In a ball nut, this part lifts the balls out of the screw's groove and turns them into a return hole. Datum: screw axis; x along the balls' tangent, y across it, z from the notch's floor out to the nut's end face.

- Balls: 2.381 mm, about 1 m/s, both directions. They leave a 12.4 circle at x 0, y −6.2, z 0, rising at 14.4°.
- Return hole: 2.6 across, at x 9.09, y −6.2, running down from z −2.3.
- Notch: 5.2 wide and 7.05 deep, its round ends centred at x 1.2 and 9.09, y −6.2. Below its floor is a 4 mm pocket at x 9.49. A ramp in the floor guides the balls' inner side.
- Screw: crest 12 across, groove root 10. No contact.
- A flat cap closes the notch at z 7.05.
- Greased; 3,000 a year.

The balls need a smooth curved channel, which is easy to mould and hard to cut. Acetal slides well, runs quietly and stands grease.

The channel is 2.6 mm wide, 0.2 over the ball. It follows the tangent, then bends with a radius of 3.6 mm, one and a half balls. Its lower side is open, because the ramp guides the balls there; that also lets the mould's core come out. A heel reaches 2.26 mm below the notch's floor and carries the outer wall of the bend down to the return hole.

The scoop reaches in to a radius of 5.4 mm, 0.6 below the crest and 0.4 off the groove's root. It gets under the ball without touching the screw.

The body fills the notch with 0.05 mm of play a side, which the draft widens to 0.12 at the cap, and its full depth, so the cap alone holds it. A pocket in the top evens out the wall, and a flat at the far end keeps the gate's scar off the notch.

The model, in CadQuery:

```python
"""Deflector."""

import math
import cadquery as cq

DRAFT = 0.7
LEAD = 10
BALL_CIRCLE = 12.4
LEAD_ANGLE = math.atan(LEAD / (math.pi * BALL_CIRCLE))
BLOCK_L = 51
RETURN_DROP = 11
RETURN_D = 2.6
NOTCH_W, NOTCH_FROM, NOTCH_PLAY = 5.2, 1.2, 0.05
BEND_R = 3.6  # one and a half balls
HEEL_D, HEEL_OFF, HEEL_DRAFT = 4, 0.4, 2  # the deflector's heel carries the bend on below the notch's floor
TANGENT_L = math.sqrt(RETURN_DROP**2 - (BALL_CIRCLE / 2) ** 2)
TANGENT_ANGLE = math.degrees(math.acos(BALL_CIRCLE / 2 / RETURN_DROP))
NOTCH_Y = LEAD * (2 - TANGENT_ANGLE / 360)
NOTCH_DEEP = BLOCK_L / 2 - NOTCH_Y
BEND_FROM = TANGENT_L - BEND_R * (1 + math.sin(LEAD_ANGLE))
BEND_SUNK = BEND_R * math.cos(LEAD_ANGLE) - BEND_FROM * math.tan(LEAD_ANGLE)
DEFLECTOR_BORE, SCOOP_D, SCOOP_FROM, SCOOP_Z = 12.4, 10.8, 2.9, (0.65, 1.55)
DEFLECTOR_CORE_L, DEFLECTOR_CORE_W, DEFLECTOR_CORE = 3, 2.2, 2.8
DEFLECTOR_FLARE, GATE_FLAT = 0.1, 0.3
GATE_FLAT_X = TANGENT_L + NOTCH_W / 2 - GATE_FLAT
TANGENT_Y = -BALL_CIRCLE / 2


def turned(outline):
    """A solid of revolution about z from its (radius, z) outline."""
    return cq.Workplane("XZ").polyline(outline).close().revolve(360, (0, 0, 0), (0, 1, 0))


def notch_outline(width, z):
    return (
        cq.Workplane("XY", origin=(0, 0, z))
        .center((NOTCH_FROM + TANGENT_L) / 2, TANGENT_Y)
        .slot2D(TANGENT_L - NOTCH_FROM + width, width)
    )


def on_tangent(x):
    """The (x, z) of a point on the tangent."""
    return x, x * math.tan(LEAD_ANGLE)


def return_way(start):
    """The line of the balls' centres from there on the tangent, round the bend, to the return hole."""
    return (
        cq.Workplane("XZ", origin=(0, TANGENT_Y, 0))
        .moveTo(*on_tangent(start))
        .lineTo(*on_tangent(BEND_FROM))
        .threePointArc((TANGENT_L - BEND_R, BEND_R - BEND_SUNK), (TANGENT_L, -BEND_SUNK))
    )


def return_tube(start, d):
    x, z = on_tangent(start)
    across = cq.Plane(origin=(x, TANGENT_Y, z), xDir=(0, 1, 0), normal=(1, 0, math.tan(LEAD_ANGLE)))
    return cq.Workplane(across).circle(d / 2).sweep(return_way(start))


def deflector_channel():
    """The balls' way through the deflector, open toward the ramp."""
    start = -NOTCH_W / 2
    below = (
        return_way(start)
        .lineTo(TANGENT_L, -BEND_SUNK - 1)
        .lineTo(start, -BEND_SUNK - 1)
        .close()
        .extrude(RETURN_D / 2, both=True)
    )
    return return_tube(start, RETURN_D).union(below)


def heel_outline(plane, inset):
    """The heel's round, cut off by a flat toward the notch, drawn in by the inset."""
    r = HEEL_D / 2 - NOTCH_PLAY - inset
    flat = -HEEL_OFF - NOTCH_PLAY + inset
    half = math.sqrt(r**2 - flat**2)
    return plane.moveTo(flat, -half).threePointArc((r, 0), (flat, half)).close()


low, high = SCOOP_Z
width = NOTCH_W - 2 * NOTCH_PLAY

deflector = (
    notch_outline(width, 0)
    .extrude(high)
    .union(notch_outline(width, high).extrude(NOTCH_DEEP - high, taper=DRAFT))
    .cut(turned([(0, 0), (DEFLECTOR_BORE / 2, 0), (DEFLECTOR_BORE / 2, high), (DEFLECTOR_BORE / 2 + DEFLECTOR_FLARE, NOTCH_DEEP), (0, NOTCH_DEEP)]))
)

# the scoop reaches into the screw's groove
scoop = (
    notch_outline(width, low)
    .extrude(high - low)
    .cut(cq.Workplane("XY").circle(SCOOP_D / 2).extrude(2 * high))
    .intersect(
        cq.Workplane("XY", origin=(SCOOP_FROM, 0, 0))
        .box(NOTCH_W / 2, 2 * BALL_CIRCLE, 2 * high, centered=(False, True, False))
    )
)

# the heel
heel_h = BEND_SUNK - NOTCH_PLAY
heel = heel_outline(cq.Workplane("XY", origin=(TANGENT_L + HEEL_OFF, TANGENT_Y, 0)), 0)
heel = heel_outline(heel.workplane(offset=-heel_h), heel_h * math.tan(math.radians(HEEL_DRAFT))).loft(ruled=True)

deflector = deflector.union(scoop).union(heel).cut(deflector_channel())

# a flat keeps the gate's scar off the notch
deflector = deflector.cut(
    cq.Workplane("YZ", origin=(GATE_FLAT_X, 0, 0)).rect(4 * BALL_CIRCLE, 4 * BALL_CIRCLE).extrude(NOTCH_W)
)

core = (
    cq.Workplane("XY", origin=(TANGENT_L - DEFLECTOR_CORE_L / 2, TANGENT_Y, NOTCH_DEEP))
    .slot2D(DEFLECTOR_CORE_L + DEFLECTOR_CORE_W, DEFLECTOR_CORE_W)
    .extrude(-DEFLECTOR_CORE, taper=2 * DRAFT)
)

result = deflector.cut(core)
```
